Each side of a toy robot's tipping head joins face, back and lid, and carries the rod by which two links push the head open. Places are (rearward, up) in mm from one point on the table. The face's tongues, 9.6 x 3, come at (-28.5, 96.5) and (-28.5, 117); the back's, 9.1 x 3, at (39, 102) and (39, 119). Corner screws, 2.3 mm, enter them at heights 106.75 and 110.5. The lid lies on top at 129, with slots 11.5 x 3.1 at -16.5 and 27 and a screw at 5.25. The 2 mm rod sits at (19.5, 101) and loads each side with up to 13 N. The head turns 50 degrees back about (39, 86.5), where a fixed ear of 5.7 mm radius stands in this same plane; the body's top edge is at 84.5. With two per robot, 40,000 are needed yearly.

All features go straight through a flat sheet, so the same piece serves left and right, and one laser-cut outline in 3 mm plywood covers the 40,000.

The ear decides the lower rear corner. A quarter arc of 6.1 mm radius about the hinge clears it by 0.4 mm at every angle. Behind the hinge the edge stays 6.1 mm above the axis, so it can swing down past the ear as the head opens. Ahead of the ear the bottom edge rests on the body at 84.5 and shuts the head.

The rod's hole is 2.3 mm, and 13 N over 2 x 3 mm is 2.2 MPa on the wood, so no bush is fitted.

The front edge stands 3.5 mm ahead of the face, which leaves wood outside the face's mortises. Two sprung tenons and a screw slot hold the lid.

The part in build123d (millimetres):

```python
"""Head side."""

from build123d import *

def pair(x, y):
    """A point and its mirror image."""
    return [(-x, y), (x, y)]


PLY = 3
SLOT_PLAY = 0.1  # across a mortise
GRIP = 0.1  # sprung tenons are this much tight
LEAD_IN = 0.4
TENON, TENON_WEB = 9.5, 4.5  # width, and the web between the two relief cuts
RELIEF, RELIEF_DEPTH, RELIEF_FOOT = 0.3, 2.8, 2.8
SCREW_HOLE, PILOT, SCREW_SLOT_DEPTH = 2.5, 1.6, 4.7  # PILOT is the width of the screw slot
ROD_HOLE = 2.3
FRONT, BACK = -30, 40.5  # outer faces of the front and back panels
FRONT_Y, BACK_Y = FRONT + PLY / 2, BACK - PLY / 2
REAR = BACK + PLY
CHEEK, CHEEK_SLANT = 3.5, 7  # the walls stand out in front
Z_SEAM = 84.5
Z_LID = 129
EAR_R = 5.7
FACE_TENON_Z, SKULL_TENON_Z, SKULL_TENON = (96.5, 117), (102, 119), 9
FACE_SCREW_Z, SKULL_SCREW_Z = sum(FACE_TENON_Z) / 2, sum(SKULL_TENON_Z) / 2
LID_TENON_Y = (-16.5, 27)
LID_TENON = 11.5
LID_SCREW_Y = sum(LID_TENON_Y) / 2
EAR_PLAY = 0.4
A4 = (19.5, 101)  # rod through the head
A5 = (BACK_Y, 86.5)  # head hinge
SIDES = (-1, 1)
HEAD_SCREWS = [(FRONT_Y, FACE_SCREW_Z), (BACK_Y, SKULL_SCREW_Z)]
UP = 0


def tab(width):
    """A tab of one thickness with led-in corners, standing on the local x axis."""
    half = width / 2
    Polygon((-half, 0), (half, 0), (half, PLY - LEAD_IN), (half - LEAD_IN, PLY), (LEAD_IN - half, PLY), (-half, PLY - LEAD_IN), align=None)


def relief_cuts(web, start, depth, foot):
    """Two cuts from start to depth inside the edge, which then turn outward (or inward, if foot is negative)."""
    for side in SIDES:
        with Locations((side * web / 2, (start - depth) / 2)):
            Rectangle(RELIEF, start + depth + RELIEF, mode=Mode.SUBTRACT)
        if foot:
            with Locations((side * (web + foot) / 2, -depth)):
                Rectangle(abs(foot), RELIEF, mode=Mode.SUBTRACT)


def tenons(places, facing, width=TENON):
    """Tenons whose cheeks spring into their mortises."""
    for place in places:
        with Locations(Location(place, facing)):
            tab(width + GRIP)
            relief_cuts(width - TENON + TENON_WEB, PLY, RELIEF_DEPTH, RELIEF_FOOT)


def edge_slot(place, facing, width, depth):
    """A slot in from the edge, with a flared mouth."""
    with Locations(Location(place, facing)):
        Rectangle(width, 2 * depth, mode=Mode.SUBTRACT)
        Polygon(*pair(width / 2, -LEAD_IN), *pair(width / 2 + LEAD_IN, 0)[::-1], align=None, mode=Mode.SUBTRACT)


def screw_slot(place, facing):
    """A corner screw bites its flanks."""
    edge_slot(place, facing, PILOT, SCREW_SLOT_DEPTH)


def mortises(places, length=TENON, upright=True):
    with Locations(*places):
        Rectangle(length, PLY + SLOT_PLAY, rotation=90 if upright else 0, mode=Mode.SUBTRACT)


def holes(places, d):
    with Locations(*places):
        Circle(d / 2, mode=Mode.SUBTRACT)


r = EAR_R + EAR_PLAY
with BuildPart() as part:
    with BuildSketch():
        with BuildLine():
            Polyline((A5[0], A5[1] + r), (REAR, A5[1] + r), (REAR, Z_LID), (FRONT, Z_LID), (FRONT - CHEEK, Z_LID - CHEEK_SLANT),
                     (FRONT - CHEEK, Z_SEAM + CHEEK_SLANT), (FRONT, Z_SEAM), (A5[0] - r, Z_SEAM), (A5[0] - r, A5[1]))
            RadiusArc((A5[0] - r, A5[1]), (A5[0], A5[1] + r), r)
        make_face()
        tenons([(y, Z_LID) for y in LID_TENON_Y], UP, LID_TENON)
        screw_slot((LID_SCREW_Y, Z_LID), UP)
        mortises([(FRONT_Y, z) for z in FACE_TENON_Z])
        mortises([(BACK_Y, z) for z in SKULL_TENON_Z], SKULL_TENON)
        holes(HEAD_SCREWS, SCREW_HOLE)
        holes([A4], ROD_HOLE)
    extrude(amount=PLY)

result = part.part
```
